- Keeps fingers out of a belt drive on the side of a robot's wrist. Nobody should feel an edge when the arm brushes past.
- Datum: the wrist's flat side face, at the front pulley's axis; x forward, z away from the face. The face is an oblong, 160 x 70 mm, with its end centres at x 0 and −90.
- M2.5 threads in it: x −73 and −43 at y ±30.5, x −12.5 at y ±30, x 18 at y ±26.
- Inside, heights above the face: motor body at x −90, 56 mm wide up to 20, narrowing to 48 at 26; gear housing at x 0, 54 wide, 20 high; two pulleys, 28 mm wide, 35 high; a circuit board, 23 wide, 39 high; a cable guide along the centre line from x 1 to −47, 6.4 wide, 46.5 high; the 4 mm cable in its saddle, 47.5 high.
- Indoors, wiped down. 100 a year, without a mould.

What lies inside is low and wide at the edges and tall along the middle. A half-ellipse follows that: 35 mm to each side and 50 mm high, drawn along the oblong and closed by a half dome at each end. It has no edge to catch on: only the screw recesses break it, and their mouths are rounded.

The wall is 2 mm, so there are 48 mm inside at the crown, 1.5 more than the cable guide. The cable stands 1 mm out of the guide's saddle, so only 0.5 mm is left above it. That is tight, but more than the 0.3 mm or so by which a powder print of this height may be out. The front screw bosses stand 0.8 mm from the gear housing. Beside the motor body, 28 mm out, the inside is still 25 mm high, against 20.

PA12 powder printing makes the closed shell with its eight inner bosses in one piece, without a mould. It is smoothed and painted.

The screws stand near the rim, where the skin is steep. Their heads sit 7 mm above the face in 5 mm recesses. Each recess opens to the side down to its floor, so no thin edge is left to break. The bosses reach 2 mm further out there, which leaves at least 1.1 mm of wall beside each opening. A passing hand would feel square edges at the mouths of all eight recesses, so these are rounded by 0.5 mm all the way round. That is also why no lip stands in front of the screw heads: at 0.8 mm thick, it would have no room for such a rounding on both its edges.

The part in CadQuery (millimetres):

```python
"""Belt cover. Stands on its rim, with x along the forearm."""

import cadquery as cq

WRIST_D, WRIST_SPAN = 70, 90  # the oblong arm, and the distance between its two barrels
WRIST_LEFT = -78
WRIST_TIP = -128
BELT_COVER_SCREWS, BELT_COVER_SEAT = ((-73, 30.5), (-43, 30.5), (-12.5, 30), (18, 26)), 7
BELT_COVER_ROUND = 0.5  # at the mouths of the screw recesses, where a passing hand meets them
CLEAR = {2.5: 2.9, 3: 3.4, 4: 4.5, 5: 5.5, 6: 6.6, 8: 9}
COUNTERBORE = {2.5: 5, 3: 6, 4: 7.5, 5: 9.5, 8: 14}


def oblong_dome(radius, height):
    """Two half domes and the vault between them, on the wrist arm's left face."""
    vault = (
        cq.Workplane("YZ")
        .moveTo(radius, 0)
        .ellipseArc(radius, height, 0, 90)
        .ellipseArc(radius, height, 90, 180)
        .close()
        .extrude(-WRIST_SPAN)
    )
    right = (
        cq.Workplane("YZ")
        .lineTo(0, height)
        .ellipseArc(radius, height, 90, 180)
        .close()
        .revolve(180, (0, 0, 0), (0, 1, 0))
    )
    left = (
        cq.Workplane("YZ", origin=(-WRIST_SPAN, 0, 0))
        .lineTo(radius, 0)
        .ellipseArc(radius, height, 0, 90)
        .close()
        .revolve(180, (0, 0, 0), (0, 1, 0))
    )
    return vault.union(right).union(left)


bore, high = COUNTERBORE[2.5], WRIST_LEFT - WRIST_TIP
spots = [
    cq.Plane(origin=(x, side * y, 0), xDir=(max(x, 0), side * y, 0), normal=(0, 0, 1))
    for x, y in BELT_COVER_SCREWS
    for side in (1, -1)
]  # each x points out to the side


def at_spots(tool):
    return cq.Workplane().newObject([tool.val().moved(cq.Location(spot)) for spot in spots])


post = (
    cq.Workplane()
    .circle(7.6 / 2)
    .extrude(50)
    .union(cq.Workplane(origin=(2, 0, 0)).circle(7.6 / 2).extrude(50))  # the second one backs the side opening
)
room = oblong_dome(WRIST_D / 2 - 2, high - 2).cut(at_spots(post))

recess = (  # it runs out to the side along x
    cq.Workplane(origin=(0, 0, BELT_COVER_SEAT))
    .center(2 * bore, 0)
    .slot2D(5 * bore, bore)
    .extrude(high)
    .faces("<Z")
    .edges()
    .fillet(0.25)  # leaves a flat as wide as the screw's head, and a mouth without corners
)

cover = (
    oblong_dome(WRIST_D / 2, high)
    .cut(room)
    .cut(at_spots(cq.Workplane().circle(CLEAR[2.5] / 2).extrude(20, both=True)))
    .cut(at_spots(recess))
)

skin = cover.faces("not %PLANE").vals()  # of the curved faces, only the outside has holes: the recesses' mouths
mouths = [edge for face in skin for mouth in face.innerWires() for edge in mouth.Edges()]
result = cover.newObject(mouths).fillet(BELT_COVER_ROUND)
```
